- Closes the inboard end of a hub-motor wheel, turns with it and carries its second bearing.
- Datum: the hub's end face; plus is into the hub.
- Hub: 126 mm outside, 114 mm bore, six M3 threads on a 120 mm circle.
- Fixed axle, 17 mm across, with a collar from +2.5 mm. Bearing 6003 (35 mm outside, 10 mm wide) sits against that collar, and this part must push on the bearing's outer ring from the other side.
- Shaft seal 17 × 30 × 7, on the bearing's minus side, toward the floor dirt.
- Encoder ring: 50 mm outside, 38 mm bore, 2.5 mm thick, bonded on, its reading face at +4 mm.
- A fixed arm begins at -18 mm.
- Bearing load: about 120 N radial, 60 N axial.
- Wet-mopped floors; 92 rpm.
- Two per robot, 500 robots a year.

Everything here is round and must run true with the hub, so the cover is turned from aluminium bar. The spigot and the bearing seat are cut in one chucking. The spigot is 113.94 mm across and 2.5 mm long; it centres the cover, and the six screws only hold it.

The collar puts the bearing at -7.5 to +2.5 mm, mostly outside the hub. A boss, 44 mm across, houses it and ends at -16 mm, 2 mm short of the arm. Inside the boss a 1.5 mm web with a 27 mm hole separates bearing and seal; it pushes on the outer ring and clears the inner one.

The encoder ring lies in a 50 mm recess, 1 mm deep, which centres it and brings its face to +4 mm. The bearing stands 1 mm into that recess, inside the ring's 38 mm bore. The flange is 4 mm thick.

CAD program (build123d, mm):

```python
"""Hub cover."""

from build123d import *

LEAD_IN = 0.5
HUB_R = 63
MAGNET_R = 57
INNER_BEARING = (17, 35, 10, 22.8)
HUB_SCREW_R = 60
HUB_SCREWS = 6
LID_T, LID_SPIGOT, LID_BOSS_R, LID_BOSS_Z, LID_WEB_D = 4, 2.5, 22, -16, 27
SEAL_D, SEAL_W = 30, 7
ENCODER_D = 50
ENCODER_SINK = 1
HOUSING_PRESS = 0.02
SPIGOT_PLAY = 0.06
INNER_BEARING_Z = LID_SPIGOT - INNER_BEARING[2]
CLEAR = {3: 3.4, 4: 4.5, 5: 5.5, 6: 6.6, 8: 9}


def turned(*outline):
    """A half section (radius, z), to be revolved about z."""
    with BuildSketch(Plane.XZ) as section:
        Polygon(*outline, align=None)
    return section.sketch


def lid_outside():
    """From the seal's boss to the spigot."""
    c, spigot = LEAD_IN, MAGNET_R - SPIGOT_PLAY / 2
    return [(LID_BOSS_R - c, LID_BOSS_Z), (LID_BOSS_R, LID_BOSS_Z + c), (LID_BOSS_R, -LID_T), (HUB_R, -LID_T), (HUB_R, 0),
            (spigot, 0), (spigot, LID_SPIGOT - c), (spigot - c, LID_SPIGOT)]


def lid_inside():
    """From the encoder's recess through the bearing's and the seal's seat."""
    c, bearing, recess, seal_floor = LEAD_IN, (INNER_BEARING[1] - HOUSING_PRESS) / 2, LID_SPIGOT - ENCODER_SINK, LID_BOSS_Z + SEAL_W
    return [(ENCODER_D / 2, LID_SPIGOT), (ENCODER_D / 2, recess), (bearing + c, recess), (bearing, recess - c), (bearing, INNER_BEARING_Z),
            (LID_WEB_D / 2, INNER_BEARING_Z), (LID_WEB_D / 2, seal_floor), (SEAL_D / 2, seal_floor), (SEAL_D / 2, LID_BOSS_Z + c), (SEAL_D / 2 + c, LID_BOSS_Z)]


with BuildPart() as lid:
    revolve(turned(*lid_outside(), *lid_inside()), Axis.Z)
    with PolarLocations(HUB_SCREW_R, HUB_SCREWS):
        Hole(CLEAR[3] / 2)

result = lid.part
```
